A clamp arm presses on the work through an adjusting bolt, which you are to design. The arm has an M8 × 1.25 hole right through, 15.2 mm long. Measure from the arm's underside: the bolt's head starts 17 mm below it at the middle setting, and must move at least 6 mm up or down from there. An M8 lock nut, 6.8 mm high, sits between head and arm.

The head's lower end carries a soft pad, 10 mm across. The pad has a peg 5 mm in diameter and 3.5 long, with a 5.6 mm barb from 2.2 to 2.6 mm along it, and is changed by hand. The force is straight up the bolt, 603 N at most. Coolant and chips all day. Quantity: 2,000 a year.

Coolant calls for stainless, and 303 turns easily. The bolt is turned and threaded from 12 mm hexagon bar, so the spanner faces come with the stock.

The shank is 32 mm long and ends about flush with the arm's top at the middle setting. Set 7 mm further down, it still has 8 mm in the arm, one thread diameter. Set 8 mm up, there is 9 mm between head and arm for the 6.8 mm nut. A 6.4 mm neck under the head gives the thread a run-out, and at 603 N it sees only 19 MPa.

A 10.5 mm collar below the hexagon backs the whole pad. Through it a 5 mm socket goes 4 mm deep into the head, with a 5.8 mm groove starting at 2.2 mm. The barb springs out into this groove and holds the pad, which can still be pulled off.

The part in build123d (millimetres):

```python
"""Clamp bolt, upright as in the arm. The shank points to +z from the head's upper face, z = 0, which lies 17 mm below the arm's underside at the middle setting."""

import math
from build123d import *

EDGE = 0.3  # broken edges
M8 = 8
BOLT_AF = 12
BOLT_HEAD_H = 5
COLLAR_D, COLLAR_H = 10.5, 1
BOLT_L, BOLT_NECK_D, BOLT_NECK_L = 32, 6.4, 2
SOCKET_D, SOCKET_DEPTH = 5, 4  # in the bolt's head
CATCH_D, CATCH_Z, CATCH_W = 5.8, 2.2, 1.3  # the socket's groove
ON_BASE = (Align.CENTER, Align.CENTER, Align.MIN)


def point_length(d):
    """The length of a 118 degree drill's point."""
    return d / 2 / math.tan(math.radians(59))


def half_section(*points):
    """A closed outline of (radius, z) points, to revolve about z."""
    with BuildSketch(Plane.XZ, mode=Mode.PRIVATE) as section:
        with BuildLine():
            Polyline(*points, close=True)
        make_face()
    return section.sketch


def drilled(d, depth, sink=0, drill=0, drill_depth=0):
    """A blind hole from z = 0 upward, with its countersink and drill point; drill: the core hole beyond a thread."""
    mouth = [(sink / 2, 0), (d / 2, (sink - d) / 2)] if sink else [(d / 2, 0)]
    core = [(drill / 2, depth), (drill / 2, drill_depth)] if drill else []
    with BuildPart(mode=Mode.PRIVATE) as hole:
        revolve(half_section((0, 0), *mouth, (d / 2, depth), *core, (0, (drill_depth or depth) + point_length(drill or d))), Axis.Z)
    return hole.part


corner, top = BOLT_AF / math.sqrt(3), -BOLT_HEAD_H - COLLAR_H
drop = (corner - BOLT_AF / 2) * math.tan(math.radians(30))
socket = drilled(SOCKET_D, SOCKET_DEPTH, SOCKET_D + 2 * EDGE)
with BuildPart() as bolt:
    revolve(half_section(
        (0, top), (COLLAR_D / 2, top), (COLLAR_D / 2, -BOLT_HEAD_H),  # collar that backs the pad
        (BOLT_AF / 2, -BOLT_HEAD_H), (corner, drop - BOLT_HEAD_H), (corner, -drop), (BOLT_AF / 2, 0),  # head
        (BOLT_NECK_D / 2, 0), (BOLT_NECK_D / 2, BOLT_NECK_L), (M8 / 2, BOLT_NECK_L),  # thread relief
        (M8 / 2, BOLT_L - 1), (M8 / 2 - 1, BOLT_L), (0, BOLT_L)), Axis.Z)
    with BuildSketch(Plane.XY.offset(top)):
        RegularPolygon(BOLT_AF / 2, 6, major_radius=False)
    extrude(amount=BOLT_L - top, mode=Mode.INTERSECT)
    with Locations((0, 0, top)):
        add(socket, mode=Mode.SUBTRACT)
    with Locations((0, 0, top + CATCH_Z)):  # groove for the pad's barb
        Cylinder(CATCH_D / 2, CATCH_W, align=ON_BASE, mode=Mode.SUBTRACT)

result = bolt.part
```
